Turning half of a camera motor. Depths are from the face that the camera arm sits on; x and y are from the axis.

- Arm: four M2.5 screws on a 30 mm circle, 34° either side of the x axis, going in 3.5.
- Stop tab, 9.5 wide: two M2 screws at x = ±2.25, y = -12, going in 2.3. It must strike a fixed post whose top is 1 mm above the face. Nothing else may reach the post, at radius 18.
- Ring magnet inside: 26.35 x 24 mm, depth 6 to 12, 14 poles; its flux needs a return path.
- Shaft: 4.03 mm, end flush with the face.
- Bearing: top at depth 5. Touch only its inner ring, 6 mm across.
- Fixed winding: top at depth 5.25, out to radius 11.75.
- Loads: 25 N of pull; 100 N of push at one arm screw.
- Mass 22 g at most; dry, dusty air.
- 100,000 a year.

The magnet needs steel behind it and the arm needs threads, so one steel piece does both. With ears, pocket and ledges it would be slow to cut from bar; at 100,000 a year I have it metal injection moulded in 16MnCr5, then bored, tapped and nickel plated.

The wall is 28 mm outside at its top and 26.4 mm inside. With the draft that leaves about 0.75 mm of steel behind the magnet, which seats against a shoulder. The ears span 34 mm, leaving 0.75 mm outside the M2.5 threads and 1 mm to the post. The flange is 4 mm thick, for just over 3 mm of engagement.

A pocket 3.2 mm deep round the 6.8 mm hub removes about 9 g; without it the cup would pass 22 g. The 1.5 mm floor clears the winding by 0.55 mm. The hub ends below in a 5.5 mm nose, which meets only the inner ring. The tab's seat is sunk 0.7 mm, so the tab's underside lies 1.7 mm below the post's top. Moulded walls have 0.5° of draft, except the sides of the ledges and of the tab's seat, which are straight and at most 1.8 mm deep.

The model, in CadQuery:

```python
"""Rotor cup. The moulding bored, faced at the nose, reamed and tapped.

z runs up from the open rim; the arm's face is at z = 12, so a depth in the brief is 12 - z.
"""

from math import cos, radians, sin, sqrt
import cadquery as cq

CUP_D, CUP_H, FLANGE_T, RIM_R = 28, 12, 4, 0.3
EAR_D, EAR_W, CORNER_R, EDGE_R = 34, 21.5, 1.5, 0.2
POCKET_D, POCKET_W, POCKET_FRONT, POCKET_DEEP = 25.5, 20, 8.5, 3.2
LEDGE_W, LEDGE_DEEP = 8.5, 1.8
SEAT_W, SEAT_BACK, SEAT_DEEP, SEAT_R = 10, 9.5, 0.7, 1
HUB_D, HUB_MOUTH, HUB_R = 6.8, 5, 0.4
EAR_PCD, EAR_ANGLE, EAR_THREAD, EAR_MOUTH = 30, 34, 2.5, 3.2  # ISO M2.5, for the camera arm's screws
STOP_APART, STOP_Y, STOP_THREAD, STOP_MOUTH = 4.5, -12, 2, 2.5  # ISO M2
PITCH = {1.6: 0.35, 2: 0.4, 2.5: 0.45}  # ISO metric coarse
STOP_TAP_DEEP, STOP_DEEP = 2.9, 3.5  # blind, for screws that go in 2.3
CUP_BORE, FLOOR_T, SHOULDER_W, COVE_W = 26.4, 1.5, 1, 0.2
NOSE_D, NOSE_H = 5.5, 0.3  # the hub stands on the bearing's inner ring
STOCK = 0.25  # the moulding's stock for the lathe
DRAFT = 0.5
SHAFT_D = 4
MAGNET_H = 6
WALL_H = CUP_H - FLANGE_T
CEILING = CUP_H - POCKET_DEEP - FLOOR_T
NOSE_Z = CEILING - NOSE_H
EAR_TAP_DEEP = FLANGE_T + 2 * PITCH[EAR_THREAD]  # through, for screws that go in 3.5
PARTING, TOP, SEAT = (cq.Plane.XY(origin=(0, 0, z)) for z in (WALL_H, CUP_H, CUP_H - SEAT_DEEP))


def polar(radius, angle):
    return radius * cos(radians(angle)), radius * sin(radians(angle))


def level(body, z):
    """The edges that lie flat at a height."""
    return body.edges().filter(lambda edge: all(abs(v.Z - z) < 0.001 for v in edge.Vertices()))


EAR_HOLES = [polar(EAR_PCD / 2, angle) for angle in (EAR_ANGLE, 180 - EAR_ANGLE, 180 + EAR_ANGLE, -EAR_ANGLE)]
STOP_HOLES = [(side * STOP_APART / 2, STOP_Y) for side in (1, -1)]


def make_cup_moulding():
    # flange with its ears, drafted from the parting plane
    flange = (
        cq.Sketch()
        .circle(EAR_D / 2)
        .rect(2 * EAR_D, EAR_W, mode="i")
        .circle(CUP_D / 2)
        .clean()
        .vertices(">Y or <Y")
        .fillet(CORNER_R)
        .reset()
    )
    cup = cq.Workplane(PARTING).placeSketch(flange).extrude(FLANGE_T, taper=DRAFT)

    # pocket, drafted from the same plane but cut only down to its floor
    half_w = POCKET_W / 2
    arc_y = sqrt((POCKET_D / 2) ** 2 - half_w**2)
    outline = (
        cq.Sketch()
        .segment((-half_w, -POCKET_FRONT), (half_w, -POCKET_FRONT))
        .segment((half_w, arc_y))
        .arc((0, POCKET_D / 2), (-half_w, arc_y))
        .close()
        .assemble()
        .vertices()
        .fillet(CORNER_R)
        .reset()
    )
    floor = cq.Workplane(PARTING).rect(2 * CUP_D, 2 * CUP_D).extrude(FLANGE_T - POCKET_DEEP)
    pocket = cq.Workplane(PARTING).placeSketch(outline).extrude(2 * FLANGE_T, taper=-DRAFT).cut(floor)
    cup = cup.cut(pocket)

    # ledges across the ears, with round outer corners
    cup = (
        cup.cut(cq.Workplane(TOP).rect(2 * EAR_D, LEDGE_W).extrude(-LEDGE_DEEP))
        .edges()
        .filter(lambda edge: abs(edge.Center().x) > CUP_D / 2 and abs(abs(edge.Center().y) - LEDGE_W / 2) < 0.01)
        .fillet(CORNER_R)
    )

    # seat of the travel stop
    seat = (
        cq.Workplane(SEAT)
        .center(0, -SEAT_BACK - SEAT_W / 2)
        .rect(SEAT_W, SEAT_W)
        .extrude(SEAT_DEEP)
        .edges("|Z")
        .fillet(SEAT_R)
    )
    cup = cup.cut(seat)
    for deep in (POCKET_DEEP, 0, LEDGE_DEEP, SEAT_DEEP):
        cup = level(cup, CUP_H - deep).fillet(EDGE_R)

    # hub, rounded at the top and into the pocket's floor
    hub = (
        cq.Workplane(PARTING)
        .circle(HUB_D / 2)
        .extrude(FLANGE_T, taper=DRAFT)
        .faces(">Z")
        .edges()
        .fillet(HUB_R)
    )
    cup = (
        cup.union(hub)
        .edges(cq.selectors.NearestToPointSelector((0, 0, CUP_H - POCKET_DEEP)))
        .fillet(EDGE_R)
    )

    # wall, and the room for the stator with the magnet's shoulder and the hub's nose
    wall = (
        cq.Workplane(PARTING)
        .workplane(invert=True)
        .circle(CUP_D / 2)
        .extrude(WALL_H, taper=DRAFT)
    )
    cup = cup.union(wall).faces("<Z").edges().fillet(RIM_R)
    bore, shoulder = CUP_BORE / 2 - STOCK, CUP_BORE / 2 - SHOULDER_W
    room = (
        cq.Workplane("XZ")
        .polyline([
            (0, 0), (bore + MAGNET_H * sin(radians(DRAFT)), 0), (bore, MAGNET_H - STOCK), (shoulder, MAGNET_H - STOCK),
            (shoulder - COVE_W, CEILING), (NOSE_D / 2 + NOSE_H, CEILING), (NOSE_D / 2 - STOCK, NOSE_Z - STOCK), (0, NOSE_Z - STOCK),
        ])
        .close()
        .revolve(360, (0, 0, 0), (0, 1, 0))
    )
    return cup.cut(room)


cup = (
    make_cup_moulding()
    .cut(cq.Workplane("XY").circle(CUP_BORE / 2).extrude(MAGNET_H))
    .cut(cq.Workplane("XY").circle(NOSE_D).extrude(NOSE_Z))
)
cup = cup.copyWorkplane(cq.Workplane(TOP)).pushPoints([(0, 0)]).cskHole(SHAFT_D, HUB_MOUTH, 90)
cup = (
    cup.copyWorkplane(cq.Workplane(TOP))
    .pushPoints(EAR_HOLES)
    .cskHole(EAR_THREAD, EAR_MOUTH, 90, EAR_TAP_DEEP)
)
# the stop's holes go on below the thread at their tapping size
cup = (
    cup.copyWorkplane(cq.Workplane(SEAT))
    .pushPoints(STOP_HOLES)
    .cskHole(STOP_THREAD - PITCH[STOP_THREAD], STOP_MOUTH, 90, STOP_DEEP)
)
cup = cup.copyWorkplane(cq.Workplane(SEAT)).pushPoints(STOP_HOLES).hole(STOP_THREAD, STOP_TAP_DEEP)

result = cup
```
